This hood keeps rain out of an air opening in the robot's deck; air must pass through a filter on its way. Take the opening's centre on the deck as zero, with the hatch toward −x.

A 60 x 60 x 25 mm fan, bore 57 and hub 27, may stand on the deck at zero. Above it a filter drawer, 56 mm wide and 12 high, has its underside at 30 mm and is pulled out toward −x; an M4 thumb screw at height 48 mm holds it. It lies on a shelf, a part of its own, that is welded into the hood so that no air goes round the filter: 63 mm square and 1.5 mm thick, with an opening of 54 mm along x by 48 mm. The deck has M4 nuts at (±41, ±18). Two posts have their nearest corners at (±45, 31), and a 34 mm cable tube stands at (12, −55). A plate 65.5 mm up shelters everything, but spray comes in from the sides. At (−19, −5) the head of an M6 screw hangs 6 mm below the plate. We need 300 a year.

Spray from the sides and a drawer at the front decide the openings. The hood is a box 66 mm square and 58 high, folded from one blank of 1.5 mm 5052, with welded corners. That leaves 7.5 mm under the plate, but only 1.5 mm under the screw's head, and 1.5 mm round the fan.

Air passes three walls through 50 x 15 mm ports, whose lower edges are 35 mm above the deck. They have 2,230 mm², but the drawer stands in front of their lower 7 mm. The 8 mm above it leave about 1,190 mm², and the slits beside the drawer add less than 400 mm². That is less than the fan's open ring of about 1,980 mm², so the ports cost the fan some of its flow. The fourth wall has a 56.8 x 12.8 mm slot, 0.4 mm larger than the drawer on every side, and a hole for an M4 clinch nut above it. The hole's centre is only 5.6 mm from the slot, where such a nut needs about 7 mm, or the edge bulges toward the drawer. The heights of screw and drawer are given, so the two can't be moved apart; instead, a close-fitting steel bar fills the slot and backs its edge while the nut is pressed in.

Two walls end in feet that reach 14 mm outward to the deck's screws. A square foot corner would run 2 mm into each post, so the feet have 10 mm corners, which clear it by about 1.3 mm.

The part in build123d (millimetres):

```python
"""Vent hood."""

import math
from functools import cache
from build123d import *

CLEAR = {3: 3.4, 4: 4.5, 5: 5.5, 6: 6.6, 8: 9.0}
CLINCH = {4: (5.4, 7.9, 2), 5: (6.4, 8.7, 2), 6: (8.7, 11, 4)}  # shank, body, height


def grid(xs, ys):
    return [(x, y) for x in xs for y in ys]


def both(v, about=0):
    return (about - v, about + v)


VENT = (66, 58)
VENT_FOOT = 14
VENT_SCREWS = grid(both(41), both(18))
VENT_PORT, FILTER_MAT, DRAWER_Z, DRAWER_WALL, DRAWER_SCREW_Z = (both(25), (35, 50)), (58, 52, 8), 30, 2, 48  # the drawer passes over the hatch
SHELL_T, SHELL_R, SHELL_RELIEF = 1.5, 4, 1  # sheet, outside radius of its bends, and how far these stop short of a corner
SEAM = 0.2


def facing(axis, at):
    """The plane square to an axis ("+x", "-y", ...) at that coordinate, with its normal along it. Its own x and y run along +y and +z, +x and +z, or +x and +y, as far as its hand allows."""
    normal = Vector(*[(1 if axis[0] == "+" else -1) * (axis[1] == a) for a in "xyz"])
    across = {"+x": (0, 1, 0), "-x": (0, -1, 0), "+y": (-1, 0, 0), "-y": (1, 0, 0), "+z": (1, 0, 0), "-z": (1, 0, 0)}[axis]
    return Plane(origin=Vector(*[at * (axis[1] == a) for a in "xyz"]), x_dir=across, z_dir=normal)


def spots(plane, points=((0, 0),)):
    return [plane.location * Pos(x, y) for x, y in points]


def bore(plane, points, d, depth):
    """Flat-ended holes that go in from the plane."""
    with Locations(*spots(plane, points)):
        Cylinder(d / 2, depth, align=(Align.CENTER, Align.CENTER, Align.MAX), mode=Mode.SUBTRACT)


def block(xs, ys, zs, mode=Mode.ADD):
    with Locations((sum(xs) / 2, sum(ys) / 2, sum(zs) / 2)):
        Box(abs(xs[1] - xs[0]), abs(ys[1] - ys[0]), abs(zs[1] - zs[0]), mode=mode)


def turn_at(a, b, c):
    """Degrees by which the way a-b-c turns left at b."""
    return math.degrees(math.atan2((b[0] - a[0]) * (c[1] - b[1]) - (b[1] - a[1]) * (c[0] - b[0]), (b[0] - a[0]) * (c[0] - b[0]) + (b[1] - a[1]) * (c[1] - b[1])))


def figure(points, plane=Plane.XY):
    """A closed sketch through (x, y) or (x, y, corner radius)."""
    if sum(turn_at(points[k - 2], points[k - 1], p) for k, p in enumerate(points)) < 0:
        points = points[::-1]
    with BuildSketch(plane) as sketch:
        Polygon(*[p[:2] for p in points], align=None)
        for x, y, r in (p for p in points if len(p) > 2 and p[2]):
            fillet(sketch.vertices().sort_by_distance((x, y, 0))[0], r)
    return sketch.sketch


def plate(xs, ys, r, plane=Plane.XY):
    return figure([(xs[0], ys[0], r), (xs[1], ys[0], r), (xs[1], ys[1], r), (xs[0], ys[1], r)], plane)


def mirrored(half):
    """Points on one side of the x axis, continued by their mirror image."""
    return half + [(p[0], -p[1], *p[2:]) for p in half[::-1]]


def bent(points, t, r, plane=Plane.XY):
    """Section of bent sheet: the points follow one face, the metal lies to their left, and r is the inside radius."""
    near, far = [], []
    for k, p in enumerate(points):
        a, b = (points[k - 1], p) if k else (p, points[1])
        angle = turn_at(a, p, points[k + 1]) if 0 < k < len(points) - 1 else 0
        way, reach = math.atan2(b[1] - a[1], b[0] - a[0]) + math.radians(90 + angle / 2), t / math.cos(math.radians(angle / 2))
        near.append((*p, angle and (r + t if angle > 0 else r)))
        far.append((p[0] + reach * math.cos(way), p[1] + reach * math.sin(way), angle and (r if angle > 0 else r + t)))
    return figure(near + far[::-1], plane)


def fold(edge, span, leg, angle=90):
    """A flange of the hood's sheet. The plane lies on the outside of the flat, with its y along the start of the bend and its z inward; the leg is drawn from the bend's end."""
    centre = Axis(edge.offset(SHELL_R).origin, -edge.y_dir)
    revolve(plate((span[0] + SHELL_RELIEF, span[1] - SHELL_RELIEF), (0, SHELL_T), 0, Plane(edge.location * Plane.YZ.location)), centre, angle)
    add(extrude(figure(leg, edge), amount=SHELL_T, mode=Mode.PRIVATE).rotate(centre, angle))


DRAWER_FRONT = -VENT[0] / 2
DRAWER_W = FILTER_MAT[1] / 2 + DRAWER_WALL
MAT_Z = (DRAWER_Z + DRAWER_WALL, DRAWER_Z + DRAWER_WALL + FILTER_MAT[2])
DRAWER_TOP = MAT_Z[1] + DRAWER_WALL


@cache
def make_vent_hood():
    """Air passes its three sheltered sides, the mat and the deck; a fan may stand below the mat. The closed side, with the drawer, looks at the hatch.
    Its corners are welded, and it is bedded on the deck in sealant."""
    (side, height), play = VENT, 0.4
    flat, drop, inside = side / 2 - SHELL_R, height - SHELL_R, side / 2 - SHELL_T - SEAM
    with BuildPart() as hood:
        for x, y in ((flat, flat - SHELL_RELIEF), (flat - SHELL_RELIEF, flat)):
            block(both(x), both(y), (height - SHELL_T, height))
        for s in (-1, 1):
            fold(Plane(origin=(0, s * flat, height), x_dir=(0, s, 0), z_dir=(0, 0, -1)), both(flat), mirrored([(0, inside), (drop, inside)]))
            fold(Plane(origin=(s * flat, 0, height), x_dir=(s, 0, 0), z_dir=(0, 0, -1)), both(flat), mirrored([(0, side / 2), (drop - SHELL_R, side / 2)]))
            foot = [(s * (side / 2 - SHELL_T), SHELL_R + 1), (s * (side / 2 - SHELL_T), 0), (s * (side / 2 + VENT_FOOT), 0)]
            extrude(bent(foot[::s], SHELL_T, SHELL_R - SHELL_T, Plane.XZ), amount=side / 2, both=True)
        for axis, at in (("+x", side / 2), ("+y", side / 2), ("-y", -side / 2)):
            extrude(plate(*VENT_PORT, 3, facing(axis, at)), amount=-SHELL_T, mode=Mode.SUBTRACT)
        extrude(plate(both(DRAWER_W + play), (DRAWER_Z - play, DRAWER_TOP + play), 0.5, facing("-x", DRAWER_FRONT)), amount=-SHELL_T, mode=Mode.SUBTRACT)
        bore(facing("-x", DRAWER_FRONT), [(0, DRAWER_SCREW_Z)], CLINCH[4][0], SHELL_T)  # close to the slot: a bar fills that while the nut is pressed in
        extrude(plate(both(side / 2 + VENT_FOOT), both(side / 2), 10), amount=height, mode=Mode.INTERSECT)
        bore(facing("+z", SHELL_T), VENT_SCREWS, CLEAR[4], SHELL_T)
    return hood.part


result = make_vent_hood()
```
